The dust bag of a vacuum dock lies in a chamber under 19.5 kPa of suction, and the joint between the chamber's rim and the housing above it must not leak. The rim is a flat edge, 2.6 mm wide, on a rounded rectangle of 166.3 x 197.3 mm outside. Its sides bow out slightly and its corners have a radius of about 22 mm. The housing's flat underside faces it 1.4 mm higher, and reaches inward to an opening of 152 x 183 mm. On one of the longer sides, hinge sockets hang from the housing 83.5 mm from the middle, beginning 13 mm to each side of the centre line. The joint is screwed together once and rarely opened. Both parts are moulded, so expect some tenths of a millimetre of warp. 50,000 a year.

With some tenths of warp on both sides, the seal must be soft and stay squeezed everywhere. I take closed-cell foam 2 mm thick. In the 1.4 mm gap it is pressed by 30%, so 0.6 mm of unevenness is covered before it lets go. Open cells would let air through.

The ring follows the rim's outline and is 4 mm wide on a 2.6 mm edge. Outside it reaches only 0.45 mm past the rim, because the hinge sockets are there. Inside it has 1 mm to spare, which allows for errors in placing it.

It is glued to the housing's underside, so it stays in place while the chamber is offered up from below. A steel-rule die cuts it from flat sheet in one stroke, which needs far cheaper tooling than a moulded rubber ring.

CAD program (build123d, mm):

```python
"""Chamber seal."""

import math
from functools import cache
from build123d import *

DOCK_A = 103
DOCK_B = 118.5
END_BOW, SIDE_BOW, DOCK_CORNER, FOOT_A, FOOT_CORNER = 540, 600, 42, 126, 62
CHAMBER_SEAL_INSETS = (19.4, 23.4)
CHAMBER_SEAL_T = 2


@cache
def make_chamber_seal():
    with BuildPart() as seal:
        extrude(Face(dock_outline(0, CHAMBER_SEAL_INSETS[0]), [dock_outline(0, CHAMBER_SEAL_INSETS[1])]), CHAMBER_SEAL_T, dir=(0, 0, 1))
    return seal.part


def dock_outline(z, inset, foot=False):
    """The dock's plan: four bowed sides joined by round corners. The foot's reaches further forward."""
    side = Vector(0, DOCK_B - SIDE_BOW, z)
    quarters = {}
    for way, reach, corner in ((1, DOCK_A, DOCK_CORNER), (-1, *((FOOT_A, FOOT_CORNER) if foot else (DOCK_A, DOCK_CORNER)))):
        end = Vector(way * (reach - END_BOW), 0, z)
        span, r0, r1 = (end - side).length, SIDE_BOW - corner, END_BOW - corner
        run, line = (r0 ** 2 - r1 ** 2 + span ** 2) / (2 * span), (end - side).normalized()
        centre = side + line * run + Vector(line.Y, -line.X) * (way * math.sqrt(r0 ** 2 - run ** 2))
        ways = [(centre - end).normalized(), (centre - side).normalized()]
        quarters[way] = [centre + v * (corner - inset) for v in (ways[0], (ways[0] + ways[1]).normalized(), ways[1])], Vector(way * (reach - inset), 0, z)
    (rear, tail), (front, nose), flank = quarters[1], quarters[-1], Vector(0, DOCK_B - inset, z)
    half = [*rear, flank, *front[::-1]]
    ring = [*half, nose, *[Vector(p.X, -p.Y, z) for p in half[::-1]], tail, half[0]]
    return Wire([Edge.make_three_point_arc(*ring[k:k + 3]) for k in range(0, 16, 2)])


result = make_chamber_seal()
```
